Needed: 300 shafts a year for the last gear stage of a robot's wrist. Each carries a mitre gear at the wrist centre and, at its other end, the cam of a strain-wave gear that turns the tool.

Measured from the wrist centre, toward the tool:

- 8 to 22 mm: mitre gear, 8 mm bore, then a 0.5 mm shim. It pushes toward the tool. An M3 screw in the shaft's end holds it on, over an 11 mm washer on its face at 8 mm.
- 22.5 to 29.5 mm: bearing 15 x 28 x 7 mm, its outer ring free to slide.
- 50 to 59 mm: bearing 15 x 32 x 9 mm, its outer ring held both ways.
- 59 to 73 mm: the cam's hub, 8 mm bore, closed by a web at the far end with a hole for an M3 screw.
- Keys are 2 mm wide and 8 mm long.

Peak torque is 0.24 N m at 5,700 rpm, in grease. The mitre gears' backlash must stay as set.

Backlash holds only if the shaft can't move endways, so one bearing must locate it. That is the 32 mm one, whose outer ring is held. Between the bearings the shaft is 18 mm thick. The step at 50 mm presses on the located bearing's inner ring and takes the mitre gear's push.

The other bearing sits against the step at 29.5 mm and simply follows, as its outer ring slides. With 28.5 mm between bearing centres, the gear overhangs by only about half that.

Both 15 mm seats are 0.01 mm over size for a press fit. The 8 mm ends are 0.01 mm under, so gear and cam slide on. The shaft is turned from 42CrMo4, with all seats true to one axis for 5,700 rpm, and the key seats are milled.

It ends at 72.8 mm. Any M3 thread in an 8 mm end is thin-walled under a key, so the key seats are just 1.2 mm deep.

The model, in CadQuery:

```python
"""J6 input shaft."""

import math
import cadquery as cq

LEAD = 0.5
SNUG = 0.01
PITCH = {3: 0.5, 4: 0.7, 5: 0.8, 6: 1, 8: 1.25, 10: 1.5, 12: 1.75, 14: 2, 20: 1.5, 25: 1.5, 70: 2}
TAP_DRILL = {3: 2.5, 4: 3.3, 5: 4.2, 6: 5, 8: 6.8, 10: 8.5, 12: 10.2, 14: 12, 20: 18.5, 25: 23.5}
DRILL_POINT = 140  # carbide


def tapped(m, depth):
    """The tool for a blind tapped hole, down from the origin."""
    r, drill = m / 2, TAP_DRILL[m] / 2
    full = depth + 2.5 * PITCH[m]
    point = drill / math.tan(math.radians(DRILL_POINT / 2))
    return (
        cq.Workplane("XZ")
        .polyline([(0, 0), (r, 0), (r, -depth), (drill, -depth), (drill, -full), (0, -full - point)])
        .close()
        .revolve(360, (0, 0), (0, 1))
    )


def key_seat(key, d, z):
    """The slot for a (width, length, depth) key in a shaft along z, on its +x side."""
    width, length, depth = key
    plane = cq.Plane(origin=(d / 2 - depth, 0, z), xDir=(0, 0, 1), normal=(1, 0, 0))
    return cq.Workplane(plane).slot2D(length, width).extrude(depth + 1)


WRIST_KEY = (2, 8, 1.2)
WRIST_SHAFT, END_SCREW = 8, 3
B6902 = (15, 28, 7)
B6002 = (15, 32, 9)
JOURNAL = WRIST_SHAFT - 0.01
BEVEL_TOE = 8
BEVEL_HUB = 22
SHIM = 0.5  # chosen at assembly to set the backlash
BEVEL_BACK = BEVEL_HUB + SHIM
J6_BEARING_X = 50
J6_WAVE_HUB = (J6_BEARING_X + B6002[2], 73)
BEVEL_KEY_Z = (BEVEL_TOE + BEVEL_HUB) / 2
SEAT_15 = B6902[0] + SNUG

START, END = BEVEL_TOE + 0.2, J6_WAVE_HUB[1] - 0.2
END_CHAMFER = 0.3
journal_r, seat_r, collar_r = JOURNAL / 2, SEAT_15 / 2, 18 / 2

# (radius, height) corners of the turned profile
profile = [
    (0, START),
    (journal_r - END_CHAMFER, START),
    (journal_r, START + END_CHAMFER),
    (journal_r, BEVEL_BACK),
    (seat_r - LEAD, BEVEL_BACK),
    (seat_r, BEVEL_BACK + LEAD),
    (seat_r, BEVEL_BACK + B6902[2]),
    (collar_r, BEVEL_BACK + B6902[2]),
    (collar_r, J6_BEARING_X),
    (seat_r, J6_BEARING_X),
    (seat_r, J6_WAVE_HUB[0] - LEAD),
    (seat_r - LEAD, J6_WAVE_HUB[0]),
    (journal_r, J6_WAVE_HUB[0]),
    (journal_r, END - END_CHAMFER),
    (journal_r - END_CHAMFER, END),
    (0, END),
]

end_hole = tapped(END_SCREW, 7)

shaft = (
    cq.Workplane("XZ")
    .polyline(profile)
    .close()
    .revolve(360, (0, 0), (0, 1))
    .cut(key_seat(WRIST_KEY, WRIST_SHAFT, BEVEL_KEY_Z))
    .cut(key_seat(WRIST_KEY, WRIST_SHAFT, sum(J6_WAVE_HUB) / 2))
    .cut(end_hole.rotate((0, 0, 0), (1, 0, 0), 180).translate((0, 0, START)))
    .cut(end_hole.translate((0, 0, END)))
)

result = shaft
```
